- Job: hold one end of the pin on which a robot's suspension arm rocks. Two of these, 80 mm apart, hold each pin.
- Datum: the pin's axis. The pin is 20 mm in diameter.
- The steel base plate lies 32 mm below the axis.
- A steel cross rib stands 39 mm behind the axis and reaches 66 mm above it.
- Load: up to 3.3 kN on each pin, shared by its two lugs, pushing the lug up, with up to 0.5 kN along the robot when it brakes.
- The arm rocks 2.7 degrees each way. Both lugs' bores must line up once the frame is finished.
- Needed: 240 a year.

Base plate and rib meet in a corner behind the pin, so the lug is a gusset in that corner, welded to both. It is laser-cut from 12 mm S235.

The foot gives 64 mm of weld and the rib edge 88 mm, reaching 56 mm above the axis. A sloping edge joins that height to a 25 mm radius round the pin, which leaves 15 mm of steel beside the bore. Even the whole 3.3 kN on 20 x 12 mm is only 14 MPa, so the bore needs no bush of its own.

Welding would shift a finished bore. The hole is therefore cut undersize, at 16 mm, and each pair is drilled and reamed to 20 mm in one pass after the frame is welded. The program draws the finished 20 mm bore, so the hole must be changed to 16 mm in the file for the laser.

The part in OpenSCAD (millimetres):

```openscad
// Pivot lug. It stands on the base plate and against the rear rib.
//
// Drawn flat, with its bore finished: the pin's axis is z, x runs back to the rib and y is up.

$fn = 96;

BASE_Z = 30;
BASE_T = 8;
RIB_T = 6;
RIB_Y = 215;
FLOOR_Z = BASE_Z + BASE_T;
PIVOT_Y = 170;
PIVOT_Z = 70;
PIN_D = 20;
LUG_T = 12;
LUG_R = 25;
LUG_TOP = 126;

rib = RIB_Y - RIB_T - PIVOT_Y;
foot = FLOOR_Z - PIVOT_Z;
eps = 0.01;

function arc(r, start, size, steps = 26) =
    [for (i = [0:steps]) let (a = start + size * i / steps) r * [cos(a), sin(a)]];

module profile() {
    crown = arc(LUG_R, 115, 65);
    polygon(concat(crown, [
        [-LUG_R, foot],
        [rib, foot],
        [rib, LUG_TOP - PIVOT_Z],
        [rib - LUG_T, LUG_TOP - PIVOT_Z]
    ]));
}

difference() {
    linear_extrude(LUG_T) profile();
    translate([0, 0, -eps]) cylinder(d = PIN_D, h = LUG_T + 2 * eps);
}
```
